Each hand valve on our stainless manifold needs a body to guide and seal its spindle. Three per unit, 1,200 a year. Fuel: 83 bar at worst, 180 °C. Heights are from the manifold's face.

The port is M18 x 1.5, tapped 13 deep and opened to 18.8 mm for the first 2.5, where an O-ring 15.2 x 2 seals. A 3 mm pin, 13 mm from the axis and standing 6 high, must keep the body from unscrewing; it can go in either of two holes 30° apart.

The spindle has an M10 x 1 thread, from −12 to 2 when shut, then an 8.6 mm shoulder up to 6 and a 5.97 mm stem. It must stop on metal after lifting 3 mm. A packing ring (11 outside, 6 bore, 5 high) sits round the stem, pressed by a gland threaded M12 x 1. An 18 mm bore sleeve, 11.8 long, slips over the outer end.

The spindle's travel sets the inside. Its shoulder is at 6 when shut, so the bore for the M10 thread ends in a flat floor at 9: that floor is the back seat, and the spindle cannot be wound out. A 6.2 mm hole guides the stem on to the packing box, 11 mm in bore from 14 up to the top at 30, with M12 x 1 in its upper 10.5 mm.

Outside, the M18 spigot is 12 mm long. Its undercut of 15.6 x 2.5 is also the O-ring's groove. The wall between undercut and inner thread is 2.8 mm. The fuel's thrust, 8.3 MPa on 18.8 mm or 2.3 kN, puts only about 20 MPa there.

The hexagon is 22 mm across flats, so the pin stands 0.5 mm from a flat and blocks rotation. Above it a 17.9 mm neck takes the sleeve. Hexagon bar in stainless 316 gives the flats without milling and resists the fuel.

CAD program (FreeCAD, mm):

```python
"""Bonnet."""

import math
import FreeCAD as App
import Part
from FreeCAD import Vector

BONNET_AF = 22
BONNET_THREAD = 18
BONNET_SPIGOT = 12
BONNET_HEX = 18
BONNET_TOP = 30
BONNET_NECK_D = 18
BONNET_GROOVE = (15.6, 2.5)
SPINDLE_PITCH = 1
BACK_SEAT = 9
STEM_D = 6
PACKING_D = 11
PACKING_Z = 14

corner = BONNET_AF / math.cos(math.pi / 6)
edge = 1

bottom = Vector(0, 0, -BONNET_SPIGOT)
top = Vector(0, 0, BONNET_TOP)
up = Vector(0, 0, 1)
down = Vector(0, 0, -1)

# Threaded spigot with its undercut
spigot = Part.makeCylinder(BONNET_THREAD / 2, BONNET_SPIGOT - BONNET_GROOVE[1], bottom)
spigot = spigot.makeChamfer(
    edge, [e for e in spigot.Edges if e.CenterOfMass.z < bottom.z + 0.01]
)
groove = Part.makeCylinder(
    BONNET_GROOVE[0] / 2, BONNET_GROOVE[1], Vector(0, 0, -BONNET_GROOVE[1])
)

# Hexagon, its corners turned off at 45 degrees on both ends
rim = Part.makeCylinder(corner / 2 + edge, BONNET_HEX)
rim = rim.makeChamfer(2 * edge, [e for e in rim.Edges if isinstance(e.Curve, Part.Circle)])
points = [
    Vector(
        corner / 2 * math.cos(i * math.pi / 3),
        corner / 2 * math.sin(i * math.pi / 3),
        0,
    )
    for i in range(6)
]
hexagon = Part.Face(Part.makePolygon(points + [points[0]])).extrude(Vector(0, 0, BONNET_HEX))
hexagon = hexagon.common(rim)

neck = Part.makeCylinder(
    (BONNET_NECK_D - 0.1) / 2, BONNET_TOP - BONNET_HEX, Vector(0, 0, BONNET_HEX)
)
neck = neck.makeChamfer(edge, [e for e in neck.Edges if e.CenterOfMass.z > top.z - 0.01])

body = spigot.fuse(groove).fuse(hexagon).fuse(neck)

# Spindle thread from below: core drilled up to the back seat, then tapped
body = body.cut(
    Part.makeCylinder((10 - SPINDLE_PITCH) / 2, BONNET_SPIGOT + BACK_SEAT, bottom, up)
)
body = body.cut(Part.makeCylinder(10 / 2, BONNET_SPIGOT + BACK_SEAT - 2, bottom, up))

# Packing chamber from above, its thread, and the stem hole
body = body.cut(Part.makeCylinder(PACKING_D / 2, BONNET_TOP - PACKING_Z, top, down))
body = body.cut(Part.makeCylinder(12 / 2, 10.5, top, down))
body = body.cut(
    Part.makeCylinder((STEM_D + 0.2) / 2, BONNET_TOP + BONNET_SPIGOT, top, down)
)

result = body.removeSplitter()
Part.show(result)
```
